- Bearing housing on which a robot's camera head turns about an upright spindle. Datum: the turning axis and the underside of the head's frame.
- Frame: plate 8 mm thick above the datum, with a 40 mm pilot hole and three 4.5 mm holes on a radius of 24.5 mm, at 45, 165 and 285 degrees.
- Two bearings, 20 × 32 × 7 mm: one from 7 to 14 mm below the datum, one from 8 to 15 mm above. They are loose on the spindle, so they must sit tight here.
- Lip seal, 25 × 32 × 4 mm, from 16 to 20 mm below.
- A fixed cover with a 62 mm hole surrounds the part from 12 mm below the datum.
- The head's own cover, which turns with the part, surrounds it with a 60.8 mm hole from 5.5 to 8 mm below the datum.
- Load: 2.6 kg of head, and a 50 N push 61 mm above the datum.
- Rain may run down outside. 120 a year.

Every surface that matters is round about one axis, so the hub is turned from 6061 bar. The only other work is three M4 threads, 10 mm deep.

A spigot of 39.96 mm centres it in the frame and stands 15 mm up, through the plate, to hold the upper bearing. That puts the bearings 22 mm apart. The push then loads the upper one with 50 × (61 + 10.5) / 22 = 162 N, which is light for its size.

Both seats are 31.99 mm for a press fit. Between them a 28.5 mm bore leaves shoulders for the outer rings. The seal shares the lower seat's diameter, so one bore, 13 mm deep, serves both.

The neck is 60 mm across, which gives the threads metal on both sides and leaves 0.4 mm to the head's own cover and 1 mm to the fixed cover. It reaches 8 mm down into that cover, so drips fall outside the seal.

CAD program (OpenSCAD, mm):

```openscad
// Pan hub, the right way up. z = 0 lies on the turning axis, 54 mm above the underside of the head's frame.

$fn = 96;

PITCH = 0.7;  // ISO 261, M4
EDGE = 0.5;  // lead-in on turned edges
PRESS = 0.01;
eps = 0.3;

PAN_NECK_D = 60;
FRAME_Z = -54;
HEAD_BEARING_D = 32;
BEARING_W = 7;
PAN_WHEEL_Z = -24;
WHEEL_HUB_END = -15;
HUB_SCREWS_R = 24.5;
HUB_SCREWS = [45, 165, 285];

PAN_BEARINGS_Z = [-68, PAN_WHEEL_Z + WHEEL_HUB_END - BEARING_W];
HUB_PILOT = 40;
HUB_FOOT_Z = -74;
HEAD_SEAT = HEAD_BEARING_D - PRESS;
HUB_TOP_Z = PAN_BEARINGS_Z[1] + BEARING_W;
HUB_BORE = 28.5;

// A tapped hole, down from the origin: the thread, then the rest of the core hole.
module tapped(m, core, depth) {
    translate([0, 0, -depth])
        cylinder(d = m, h = depth + eps);
    translate([0, 0, -depth - 3 * PITCH])
        cylinder(d = core, h = depth + 3 * PITCH);
}

// The half section of the hub, with a chamfer on each edge that stands out.
module half_section() {
    neck = PAN_NECK_D / 2;
    pilot = (HUB_PILOT - 0.04) / 2;
    seat = HEAD_SEAT / 2;
    bore = HUB_BORE / 2;
    shoulder_z = PAN_BEARINGS_Z[0] + BEARING_W;

    polygon([
        // outside, upwards
        [neck - EDGE, HUB_FOOT_Z],
        [neck, HUB_FOOT_Z + EDGE],
        [neck, FRAME_Z - EDGE],
        [neck - EDGE, FRAME_Z],
        [pilot, FRAME_Z],
        [pilot, HUB_TOP_Z - EDGE],
        [pilot - EDGE, HUB_TOP_Z],
        // bore, downwards
        [seat + EDGE, HUB_TOP_Z],
        [seat, HUB_TOP_Z - EDGE],
        [seat, PAN_BEARINGS_Z[1]],
        [bore + EDGE, PAN_BEARINGS_Z[1]],
        [bore, PAN_BEARINGS_Z[1] - EDGE],
        [bore, shoulder_z + EDGE],
        [bore + EDGE, shoulder_z],
        [seat, shoulder_z],
        [seat, HUB_FOOT_Z + EDGE],
        [seat + EDGE, HUB_FOOT_Z]
    ]);
}

difference() {
    rotate_extrude()
        half_section();

    for (a = HUB_SCREWS)
        rotate([0, 0, a])
            translate([HUB_SCREWS_R, 0, FRAME_Z])
                tapped(4, 3.3, 10);
}
```
